This shaft joins an air piston to a cutting blade and works as the motor's pilot valve. Heights are from its lower end, at the top of its 8 mm stroke.

- Piston: seat at 80, with a 6 mm pilot bore 3.3 deep, then an M5 thread 5.7 long.
- Bush: 8 mm bore from 22 to 70, with 2.5 mm air holes at 46.25 (supply), 53 (pilot line) and 61 (vent).
- Pilot line: open to the vent for the first 2.75 mm of the downstroke, to the supply after 3 mm, never to both.
- Guide against turning: a slot 10 wide and 19.5 long, from -8 to 8. Between guide and bush the bore is 15 mm.
- Blade holder: 6.97 mm in diameter, 13 long, bonded in; an M4 screw at 4.5 clamps the blade from one side.
- Loads: 250 N along the shaft, 2 N m of twist, over 7,000 strokes a minute.
- Oiled air, no seals.
- 400 a year.

The timing fixes the middle of the shaft. A neck 7 mm across runs from 50.5 to 62.5. It always covers the pilot hole, leaves the vent after 2.75 mm and reaches the supply after 3. The shaft's edges at both ends of the neck are sharp, freed of burrs but not chamfered. Chamfers of only 0.1 mm would shift this to 2.85 and 2.9, which leaves 0.05 mm of travel between vent and supply in place of 0.25. On either side the shaft is 7.97 mm and seals by its fit.

The lower head is 14 mm across and 19 long, with two flats 9.96 apart in the 10 mm slot. They hold the blade to about 0.2 degrees either way. A 7 mm seat, 13 deep, takes the blade holder, and an M4 thread meets it from the side. A 0.6 mm fillet eases the step from head to shaft.

At the top, a 5.99 mm pilot centres the piston and the M5 thread holds it. The blade's upward thrust goes through the shoulder and not the thread. The 7 mm neck sees 250 / 38.5 = 6.5 MPa. On the upstroke the piston pulls the shaft through the thread and the 3.8 mm relief below it. That is the thinnest section, and 250 N gives 250 / 11.3 = 22 MPa there, besides what tightening adds.

Stainless 420 can be hardened for wear. It is turned on a centre, milled, induction hardened and ground. The centre in the top end is made with a 1 mm centre drill of 60 degrees, to 2.5 mm across at the mouth. In a plain 90 degree cone a 60 degree lathe centre would touch only with its tip, and the shaft would not run true. The centre is 2.9 mm deep with its drill point and ends 1.8 mm above the relief, whose section stays whole.

The model, in build123d:

```python
"""Knife shaft."""

from math import cos, dist, radians, sin
from typing import NamedTuple
from build123d import *

class Step(NamedTuple):
    """One diameter of a turned piece, counted from its lower end. edge: the chamfer of its outer corners."""
    d: float
    length: float
    edge: float = 0.3
    pitch: float = 0
    knurl: bool = False


class Turned(NamedTuple):
    outside: list
    inside: list = []
    sole: tuple = ()  # a crowned lower end: diameter of its flat, rise to the rim, radius round the rim


class Drilling(NamedTuple):
    """A hole that starts at a point and runs one way. head: (diameter, depth) of a counterbore; sink: diameter of a countersink."""
    at: tuple
    way: tuple
    d: float
    depth: float
    thread: float = 0
    thread_depth: float = 0
    head: tuple = (0, 0)
    sink: float = 0
    flat: bool = False
    reamed: bool = False


PITCH = {2.5: 0.45, 3: 0.5, 4: 0.7, 5: 0.8, 6: 1, 8: 1.25}


def total(steps):
    return sum(s.length for s in steps)


def tapped(at, way, size, depth, through=False, lead=True):
    pitch = PITCH[size]
    return Drilling(at, way, round(size - pitch, 2 if size < 3 else 1), depth + (0 if through else 3 * pitch), size, depth, sink=lead * (size + 0.4))


def polar(r, angle, z):
    return r * cos(radians(angle)), r * sin(radians(angle)), z


def inward(d, angle, z):
    """Start and way of a radial hole in a round piece."""
    return polar(d / 2, angle, z), polar(-1, angle, 0)


BLADE_SEAT = 13
HEAD_FLATS = 9.96
BLADE_SCREW_Z = 4.5
CENTRE_D = 2.5
CENTRE_L = CENTRE_D * cos(radians(30))  # of a 60 degree cone, down to its point
NECK_R = 0.6
SHAFT_D = 7.97
PILOT_NECK = Step(7, 12)  # the shaft's edges at both its ends are sharp, since they time the air
KNIFE_SHAFT = Turned([Step(14, 19), Step(SHAFT_D, 31.5, 0), PILOT_NECK, Step(SHAFT_D, 17, 0), Step(SHAFT_D, 0.5, 0.1), Step(5.99, 3, 0.2), Step(3.8, 1.3), Step(5, 4.7, 0.5, 0.8)],
                     [Step(7, BLADE_SEAT, 0.2), Step(0, 76)])
BLADE_SCREW_HOLE = tapped(*inward(KNIFE_SHAFT.outside[0].d, 0, BLADE_SCREW_Z), 4, 6.5, True, False)
CENTRE_HOLE = Drilling((0, 0, total(KNIFE_SHAFT.outside)), (0, 0, -1), 1, 2.6)  # clears the tip of the lathe centre


def outline(points, plane=Plane.XY):
    """A sketch through points (x, y) or (x, y, corner radius)."""
    with BuildSketch(plane) as sketch:
        Polygon(*(p[:2] for p in points), align=None)
        for x, y, r in (p for p in points if len(p) > 2 and p[2]):
            fillet(sketch.vertices().sort_by_distance((x, y, 0))[0], r)
    return sketch.sketch


def half_section(piece):
    """Points (radius, z, corner radius) of a turned piece, up its outside and down its inside, with the outer corners chamfered."""
    def side(steps):
        return [(s.d / 2, total(steps[:k + end]), s.edge) for k, s in enumerate(steps) for end in (0, 1)]

    raw = side(piece.outside) + side(piece.inside or [Step(0, total(piece.outside))])[::-1]
    raw = [p for p, before in zip(raw, raw[-1:] + raw) if dist(p[:2], before[:2]) > 1e-6]
    points = []
    for a, b, c in zip(raw[-1:] + raw, raw, raw[1:] + raw[:1]):
        back, ahead = dist(a[:2], b[:2]), dist(b[:2], c[:2])
        turn = (b[0] - a[0]) * (c[1] - b[1]) - (b[1] - a[1]) * (c[0] - b[0])
        edge = min(b[2], 0.4 * back, 0.4 * ahead)
        if piece.sole and b is raw[0]:
            points += [(piece.sole[0] / 2, 0, 0), (b[0], *piece.sole[1:])]
        elif turn > 1e-9 and b[0] and edge > 0.09:
            points += [(b[0] + (p[0] - b[0]) * edge / s, b[1] + (p[1] - b[1]) * edge / s, 0) for p, s in ((a, back), (c, ahead))]
        elif abs(turn) > 1e-9:
            points.append((*b[:2], 0))
    return points


def turn(piece):
    """Revolves a turned piece about z."""
    revolve(outline(half_section(piece), Plane.XZ), Axis.Z)


def drill(*holes):
    """Cuts holes with their counterbores, countersinks, threads and drill points."""
    for h in holes:
        steps = [(d / 2, deep) for d, deep in (h.head, (h.thread, h.thread_depth)) if d]
        steps += [(h.d / 2, h.depth)] * (not steps or steps[-1][1] < h.depth)
        wall = [(r, z) for (r, deep), start in zip(steps, [0] + [s[1] for s in steps]) for z in (start, deep)]
        if h.sink:
            wall[:1] = [(h.sink / 2, 0), (wall[0][0], h.sink / 2 - wall[0][0])]
        axis = Plane(h.at, z_dir=h.way)
        section = Plane(h.at, x_dir=axis.x_dir, z_dir=-axis.y_dir)
        revolve(outline([(0, 0), *wall, (0, h.depth + (0 if h.flat else 0.3 * h.d))], section), Axis(h.at, h.way), mode=Mode.SUBTRACT)


head = KNIFE_SHAFT.outside[0]
with BuildPart() as shaft:
    turn(KNIFE_SHAFT)
    fillet(shaft.edges().filter_by(GeomType.CIRCLE).filter_by_position(Axis.Z, head.length, head.length).sort_by(SortBy.RADIUS)[0], NECK_R)
    with BuildSketch():
        Rectangle(head.d + 2, head.d + 2)
        Rectangle(head.d + 2, HEAD_FLATS, mode=Mode.SUBTRACT)
    extrude(amount=head.length, mode=Mode.SUBTRACT)
    with Locations((0, 0, total(KNIFE_SHAFT.outside) - CENTRE_L / 2)):
        Cone(0, CENTRE_D / 2, CENTRE_L, mode=Mode.SUBTRACT)
    drill(BLADE_SCREW_HOLE, CENTRE_HOLE)

result = shaft.part
```
